Each rotor of a small quadcopter hangs in the middle of a nylon guard ring, and this part carries its motor there, stiffly enough that the rotor doesn't shake between hover at about 19,500 rpm and full speed at 33,000 rpm. From the rotor's axis, the ring's flat seat reaches from 40.5 to 46.5 mm radius, is 4.6 mm deep and gets covered by a shell; the motor's base, 14.6 mm across, has four M2 threads on a 9 mm circle and a 4 mm shaft clip that sticks out below. The motor pulls up with 2.4 N and twists with 21 mN m, the propeller's air passes through, rain included, and 800 are needed a year.

Stiffness at little weight and little blockage points to metal: one flat plate of 6061-T6, 1.52 mm thick, laser cut, tumbled and anodised. It weighs about 3 g and needs no tool.

Three spokes, 4.4 mm wide, join a 15 mm pad. Even taken as plain cantilevers, each sees 0.8 N × 33.3 mm = 27 N mm on a section modulus of 1.7 mm³, or 16 MPa. Strength is no issue, so the section serves stiffness. Printed nylon of the same width would have to be 5.2 mm thick to match it, more than the ring's depth. That doesn't settle the shaking: with their feet held fast, the three spokes give 3 × 12EI/L³ = 87 N/mm, and with about 12 g of motor, propeller, screws and plate on them the rotor bobs up and down at some 430 Hz, or 26,000 rpm, inside its working range. Imbalance pulls sideways and feeds this little, but the rotor's behaviour up to full speed still has to be tested. If it shakes there, a 2 mm plate, in pockets 2 mm deep, would lift that figure to about 38,000 rpm. The nylon ring gives a little and a quarter less stiffness would bring that down to full speed, so the thicker plate has to be tested too.

Fillets of 4 mm lead the spokes into the pad. The feet widen to 9 mm and lie from 40.8 to 44.8 mm radius, inside the ring's seat, to give the adhesive area. The ring needs a pocket 1.52 mm deep for each foot, open to the bore and with 0.1 mm round the foot for epoxy, so that the shell still closes on the seat. A 4.6 mm hole clears the shaft's clip.

The part in CadQuery (millimetres):

```python
"""Motor spider. The first spoke lies along +x."""

import cadquery as cq

BORE = 81
SPOKE_W, SPOKE_T, PAD_D, PAD_ROOT_R = 4.4, 1.52, 15, 4
PAD_RELIEF = 4.6
SPOKE_FOOT_X, SPOKE_FOOT, SPOKE_FOOT_R = 42.8, (4, 9), 0.8
M2_CLEAR = 2.2
MOTOR_PCD = 9

spoke = cq.Workplane("XY").box(SPOKE_FOOT_X, SPOKE_W, SPOKE_T, centered=(False, True, False))
feet = (
    cq.Workplane("XY")
    .polarArray(SPOKE_FOOT_X, 0, 360, 3)
    .rect(*SPOKE_FOOT)
    .extrude(SPOKE_T)
)

spider = cq.Workplane("XY").circle(PAD_D / 2).extrude(SPOKE_T)
for angle in (0, 120, 240):
    spider = spider.union(spoke.rotate((0, 0, 0), (0, 0, 1), angle))

spider = spider.edges("|Z").filter(lambda e: e.Center().Length < PAD_D).fillet(PAD_ROOT_R)
spider = (
    spider.union(feet)
    .edges("|Z")
    .filter(lambda e: e.Center().Length > BORE / 2)
    .fillet(SPOKE_FOOT_R)
)

spider = (
    spider.faces(">Z")
    .workplane(origin=(0, 0, 0))
    .hole(PAD_RELIEF)
    .faces(">Z")
    .workplane(origin=(0, 0, 0))
    .polarArray(MOTOR_PCD / 2, 45, 360, 4)  # the 9 mm M2 motor pattern
    .hole(M2_CLEAR)
)

result = spider
```
